Design the lid for a dock's water tanks; one lid must suit both the clean and the dirty tank, so 120,000 a year. The full tank, about 4 kg, is carried by a handle in the lid. The dirty tank runs at 12 kPa of vacuum.

Datum: x outward from the dock's middle plane, y from the tank's mid-depth, z from the floor. Tank rim: z=402, x=2.7 to 187.6, y=±130.6, corners R5 inboard and R30 outboard, wall 3. A foam frame 4.7 thick lies on it. Outboard the tank has a catch 28 wide, underside z=370, tip x=189.9. Inboard are two lugs 20 long at y=±70, z=395.5 to 398.5, reaching x=0.4.

The handle is a bar 154.8 × 22 × 12 along x, centred at x=94, top at z=408; a hand must fit round it. Inside the tank, pipes 16.4 across reach z=388 at (72,−112) and (50,−112), and a post reaches z=374 at (26,0). Stay between x=0 and 191.7.

The lid has to seal, carry 40 N and survive vacuum: 12 kPa over 185 × 261 is about 580 N. I mould it in ABS with a 2.5 top, which squeezes the foam to 3.5. An inner skirt stands 0.5 inside the tank's wall and props the rim when vacuum draws it in. The hand recess, 30 to 37 deep, stiffens the top like a tub; deflection still needs a test.

Over the post the recess is 30 deep: its bottom stays 1.5 above the post, and its end clears the pipes. But that leaves only 18 under the bar, and large fingers need about 25, so from x=50 outward, beside the post and its float, the recess goes 7 deeper, to z=371. Its flat floor there is 98 long, enough for four fingers. The handle is welded into two closed pockets, so no hole pierces the sealed space.

The lid presses straight down, and two latches, each 46 wide, snap over one catch outboard and one inboard. Slits free them up to z=402. Each bends about 1.6 at its catch, 32 below its root; at 2 mm thick that strains the ABS about 0.5 % and takes roughly 10 N. Each latch needs a slide in the mould.

Windows that hook over the inboard lugs wouldn't go on: the lugs reach 1.8 into the lid's inboard wall, but the skirt lets it shift only 0.5 before it meets the tank's wall, 1.3 too little. The skirt must stay to prop that wall, so I ask the tank's designer to replace the two lugs, on both tanks, by a ramped catch like the outboard one: 28 wide at y=0, underside z=370, tip x=0.4. The lid fits only a tank with that catch. The latch over it is 2 thick at its root and flush with the lid's side at x=0.2. It bends past x=0, so the lid goes on and off with the tank out of the dock.

The model, in CadQuery:

```python
"""Tank lid."""

import math
import cadquery as cq

DRAFT = 0.6  # upright walls lean by this much
WALL = 2.5
LID_Z = 390
DOCK_H = 408
TANK_X, TANK_HALF, TANK_R, TANK_TOP = (2.7, 187.6), 130.6, (5, 30, 30, 5), 402
RECESS_X, RECESS_HALF, RECESS_DEPTH, HANDLE_W, HANDLE_H = (26, 162), 96, 37, 22, 12
SHELF_X, SHELF_DEPTH = 50, 30  # up to this x the recess is shallower, over the float's post
LATCH_W, LATCH_Z, LATCH_ROOT, CATCH_Z = 46, 354, 402, 372


def about(centre, half):
    return centre - half, centre + half


def grown(span, by):
    return span[0] - by, span[1] + by


def lean(height, draft=DRAFT):
    """What a drafted wall loses over that height."""
    return abs(height) * math.tan(math.radians(draft))


def outline(x, y, r, inset=0):
    """A rectangle over the spans x and y; r is one corner radius, or four, anticlockwise from the lowest x and y."""
    sketch = (
        cq.Sketch()
        .push([(sum(x) / 2, sum(y) / 2)])
        .rect(x[1] - x[0] - 2 * inset, y[1] - y[0] - 2 * inset)
        .reset()
    )
    corners = ((x[0], y[0]), (x[1], y[0]), (x[1], y[1]), (x[0], y[1]))
    for corner, radius in zip(corners, r if isinstance(r, tuple) else (r,) * 4):
        if radius:
            nearest = cq.selectors.NearestToPointSelector((*corner, 0))
            sketch = sketch.vertices(nearest).fillet(radius - inset).reset()
    return sketch


def block(x, y, z, r=0, draft=DRAFT):
    """A pad or pocket. It runs from the first z to the second, and narrows that way by the draft."""
    start, end = z
    far = outline(x, y, r, lean(end - start, draft)).moved(cq.Location((0, 0, end - start)))
    return (
        cq.Workplane("XY", origin=(0, 0, start))
        .placeSketch(outline(x, y, r), far)
        .loft(ruled=True)
    )


def box(x, y, z):
    """A block without draft."""
    return cq.Workplane("XY", origin=(x[0], y[0], z[0])).box(
        x[1] - x[0], y[1] - y[0], z[1] - z[0], centered=False
    )


TANK_SPAN = about(0, TANK_HALF)
LID_X, LID_SPAN, LID_R = grown(TANK_X, 2.5), about(0, TANK_HALF + 2.5), tuple(r + 2.5 for r in TANK_R)


def scoop(wall=0):
    """The finger recess, with a shelf over the float's post."""
    shelf = block(
        (RECESS_X[0] - wall, SHELF_X - wall),
        about(0, RECESS_HALF + wall),
        (DOCK_H - RECESS_DEPTH - wall - 1, DOCK_H - SHELF_DEPTH - wall),
        draft=3,
    )
    return (
        block(
            grown(RECESS_X, wall),
            about(0, RECESS_HALF + wall),
            (DOCK_H - wall / 2, DOCK_H - RECESS_DEPTH - wall),
            16 + wall,
            3,
        )
        .faces("<Z").edges().fillet(12 + wall)
        .cut(shelf)
    )


under, bed = DOCK_H - WALL, DOCK_H - HANDLE_H

part = block(LID_X, LID_SPAN, (LID_Z, DOCK_H), LID_R).faces(">Z").edges().chamfer(2)

# grip ridge along front and back, and the latches
part = part.union(box((LID_X[0] + 9, LID_X[1] - 33), grown(LID_SPAN, 1.5), (LID_Z, LID_Z + 3)))
for span in ((LID_X[0], LID_X[0] + 2), (LID_X[1] - 2, LID_X[1] + 0.6)):  # the inboard one is flush, as the other tank's lid stands beside it
    latch = block(span, about(0, LATCH_W / 2), (LID_Z, LATCH_Z)).faces("<Z").edges("|X").fillet(6)
    part = part.union(latch)
part = part.cut(block(grown(LID_X, -2), grown(LID_SPAN, -2), (LID_Z, under), tuple(r - 2 for r in LID_R)))

# an inner skirt props the tank's rim against the vacuum
part = part.union(
    block(grown(TANK_X, -3.5), grown(TANK_SPAN, -3.5), (under, TANK_TOP - 7), tuple(r - 3.5 for r in TANK_R), 1)
).cut(
    block(grown(TANK_X, -5.2), grown(TANK_SPAN, -5.2), (TANK_TOP - 7, under), tuple(r - 4 for r in TANK_R))
)

# the finger recess and the handle across it
part = (
    part.union(scoop(WALL))
    .union(block(grown(RECESS_X, 12), about(0, HANDLE_W / 2 + 2.3), (under, bed - WALL), 4))
    .cut(scoop())
    .cut(block(grown(RECESS_X, 9.8), about(0, HANDLE_W / 2 + 0.3), (DOCK_H, bed), 0.5))
)

# each latch's window and the two slits that let it bend away from the tank
for span in ((LID_X[0] - 1, LID_X[0] + 2.8), (LID_X[1] - 2.8, LID_X[1] + 2.5)):
    part = part.cut(box(span, about(0, 14.3), about(CATCH_Z + 0.9, 3)))
    for side in (1, -1):
        part = part.cut(box(span, about(side * (LATCH_W / 2 + 0.6), 0.6), (LID_Z, LATCH_ROOT)))

# the outboard latch's thumb recess
part = part.cut(
    box((LID_X[1] - 0.3, LID_X[1] + 2.5), about(0, LATCH_W / 2 - 6), (LATCH_Z + 4, CATCH_Z - 5))
    .edges("|X").fillet(2)
)

result = part
```
